On a tailless aircraft this moving surface gives both pitch and roll. It hangs on adhesive tape at the wing's top skin, along a hinge 585 mm long and swept back 21°, and completes the wing's section behind it, 75 mm of chord at the inner end and 46 at the outer. It swings 30° each way, and at 20 m/s the air resists full throw with 0.16 N m; a control horn, whose foot is 26 × 20 × 1.5 mm and begins 16 mm behind the hinge, brings that torque in 345 mm from the inner end, and a carbon tube, 5 mm across and 548 long, is there to spread it. The tape is 18 mm wide, half of it on this piece, and 4,000 right-hand pieces are needed a year.

Weight behind a hinge invites flutter, so I use steam-moulded bead foam, the lightest thing that holds the section. Foam alone would twist away from the horn. The carbon tube therefore lies in a channel in the underside, near the hinge and for most of the length, and carries the torque outward both ways.

The front face is cut back at 35° below the hinge, 5° more than the downward throw, so it never meets the wing. A land of 1.5 mm stays above that vee, which keeps the corner under the tape from being a feather edge. The tape lies in a shallow bed, 0.35 mm deep, flush enough not to trip the air. The horn's foot has its own recess, 0.2 mm larger all round, so glue fills it and the skin stays level. The trailing edge is 3.4 mm thick so that it fills.

The part in build123d (millimetres):

```python
"""Right elevon, where it sits in the aircraft: the origin is on the root chord plane just ahead of the nose,
with X running aft, Y to the right and Z up. The hinge's inner end lies at X 674, Y 350, Z 6."""

import math
from functools import cache
from build123d import *

GLUE = 0.1  # play round what is glued into foam
ROOT_Y, TIP_Y = 165, 912  # the wing panel's joints with the body and the winglet
LEADING = ((262, 0), (713, -13))  # x and z at root and tip
TRAILING = ((686, 0), (940, -9))  # washed out by 1 degree
THICKNESS = 0.11
EDGE = 1.7  # radius of the trailing edges, which the beads must fill
HINGE_AT, ELEVON_Y = 0.8, (350, 895)  # share of the chord; ends of the hinge
VEE = 35
VEE_LAND = 1.5
HINGE_GAP = 1.5
TAPE_WIDE, TAPE_THICK, TAPE_SUNK = 18, 0.1, 0.35
STIFFENER_AT, STIFFENER_Y, STIFFENER_D = 0.85, (362, 875), 5  # a carbon tube that carries the horn's torque along the elevon
LINK_Y = 675
HORN_THICK = 2.5
HORN_FOOT = (16, 42, 20, 1.5)  # from and to behind the hinge, wide, thick
BALL_WIDE = 5


def edge_at(line, y):
    """Point of the leading or trailing edge."""
    (x0, z0), (x1, z1) = line
    f = (y - ROOT_Y) / (TIP_Y - ROOT_Y)
    return Vector(x0 + f * (x1 - x0), y, z0 + f * (z1 - z0))


def fullness(s):
    """Shape of the aerofoil: thickest at 28% of the chord, with both edges round."""
    return 1.45 - 1.15 * s


def camber(s):
    """Share of the half thickness by which the mean line lies above the chord; it is reflexed at the rear."""
    return 0.34 - 0.5 * s * s


def ordinate(s, face, cambered=1):
    """The aerofoil's upper side (1), mean line (0) or lower side (-1) at s of the chord, for a thickness of 1."""
    return math.sqrt(max(s * (1 - s), 0)) * fullness(s) * (face + cambered * camber(s))


def aerofoil(lead, trail, up, cambered=1):
    """A section's outline; up is as long as the section is thick."""
    spots = [(1 - EDGE / (trail - lead).length) * u * u * (2.2 - 1.2 * u) for u in (k / 18 for k in range(19))]
    halves = [(ordinate(s, 1, 0) ** 4 + s * s * (EDGE / up.length) ** 4) ** 0.25 for s in spots]
    upper, lower = ([lead + (trail - lead) * s + up * (ordinate(s, 0, cambered) + face * half) for s, half in zip(spots, halves)] for face in (1, -1))
    sides = [Edge.make_spline(points, parameters=list(range(19))) for points in (upper, lower)]
    return Wire([sides[0], Edge.make_three_point_arc(upper[-1], trail, lower[-1]), sides[1]])


def on_chord(s, y, face):
    """Point of the panel's upper (1) or lower (-1) skin at s of the chord."""
    lead, trail = edge_at(LEADING, y), edge_at(TRAILING, y)
    return lead + (trail - lead) * s + Vector(0, 0, THICKNESS * (trail.X - lead.X) * ordinate(s, face))


def on_wing(x, y, face):
    lead, trail = edge_at(LEADING, y).X, edge_at(TRAILING, y).X
    return on_chord((x - lead) / (trail - lead), y, face)


def tangent(x, y):
    """The plane that touches the upper skin there; its x runs aft."""
    aft, out = on_wing(x + 1, y, 1) - on_wing(x - 1, y, 1), on_wing(x, y + 1, 1) - on_wing(x, y - 1, 1)
    return Plane(on_wing(x, y, 1), x_dir=aft, z_dir=aft.cross(out))


@cache
def wing_skin():
    ends = [(edge_at(LEADING, y), edge_at(TRAILING, y)) for y in (ROOT_Y, TIP_Y)]
    return Solid.make_loft([aerofoil(a, b, Vector(0, 0, THICKNESS * (b.X - a.X))) for a, b in ends], ruled=True)


def across(a, b):
    """The plane at a whose z runs to b and whose y points up."""
    a, b = Vector(a), Vector(b)
    return Plane(a, x_dir=Vector(0, 0, 1).cross(b - a), z_dir=b - a)


HINGE_ENDS = [on_chord(HINGE_AT, y, 1) - Vector(0, 0, TAPE_SUNK - TAPE_THICK / 2) for y in ELEVON_Y]
HINGE_WAY = (HINGE_ENDS[1] - HINGE_ENDS[0]).normalized()
HINGE_LONG = (HINGE_ENDS[1] - HINGE_ENDS[0]).length
HINGE_PLANE = across(*HINGE_ENDS)  # its x points forward
HINGE_MIDDLE = on_chord(HINGE_AT, sum(ELEVON_Y) / 2, 1)
TAPE_PLANE = Plane((HINGE_ENDS[0] + HINGE_ENDS[1]) / 2, x_dir=HINGE_WAY,
    z_dir=HINGE_WAY.cross(tangent(HINGE_MIDDLE.X, HINGE_MIDDLE.Y).x_dir) * -1).offset(-TAPE_THICK / 2)
HORN_Y = LINK_Y - (BALL_WIDE + HORN_THICK) / 2
HORN_PLANE = tangent(on_chord(HINGE_AT, HORN_Y, 1).X + sum(HORN_FOOT[:2]) / 2, HORN_Y)  # at the middle of its foot
STIFFENER_ENDS = [on_chord(STIFFENER_AT, y, -1) + Vector(0, 0, STIFFENER_D / 2 + 0.3) for y in STIFFENER_Y]


def block(plane, wide, high, z0, z1):
    return Solid.make_box(wide, high, z1 - z0, Plane(plane.from_local_coords((-wide / 2, -high / 2, z0)), x_dir=plane.x_dir, z_dir=plane.z_dir))


def channel(a, b, wide):
    """A round-topped channel along a to b, open to the underside."""
    with BuildPart() as room:
        with BuildSketch(across(a, b)):
            Circle(wide / 2)
            Rectangle(wide, 30, align=(Align.CENTER, Align.MAX))
        extrude(amount=(Vector(b) - Vector(a)).length)
    return room.part


def stiffener_channel():
    way = (STIFFENER_ENDS[1] - STIFFENER_ENDS[0]).normalized()
    return channel(STIFFENER_ENDS[0] - way, STIFFENER_ENDS[1] + way, STIFFENER_D + GLUE)


def tape_bed():
    return block(TAPE_PLANE, HINGE_LONG - 2, TAPE_WIDE + 0.4, 0, 5)


@cache
def make_right_elevon():
    land, vee = VEE_LAND, math.tan(math.radians(VEE))
    with BuildPart() as elevon:
        with BuildSketch(HINGE_PLANE):  # the vee under the hinge lets it go down
            Polygon((-HINGE_GAP / 2, 10), (-150, 10), (-150, -40), (-HINGE_GAP / 2 - (40 - land) * vee, -40), (-HINGE_GAP / 2, -land), align=None)
        extrude(amount=HINGE_LONG)
        add(wing_skin(), mode=Mode.INTERSECT)
        add([tape_bed(), stiffener_channel()], mode=Mode.SUBTRACT)
        add(block(HORN_PLANE, HORN_FOOT[1] - HORN_FOOT[0] + 0.4, HORN_FOOT[2] + 0.4, -HORN_FOOT[3], 5), mode=Mode.SUBTRACT)
    return elevon.part


result = make_right_elevon()
```
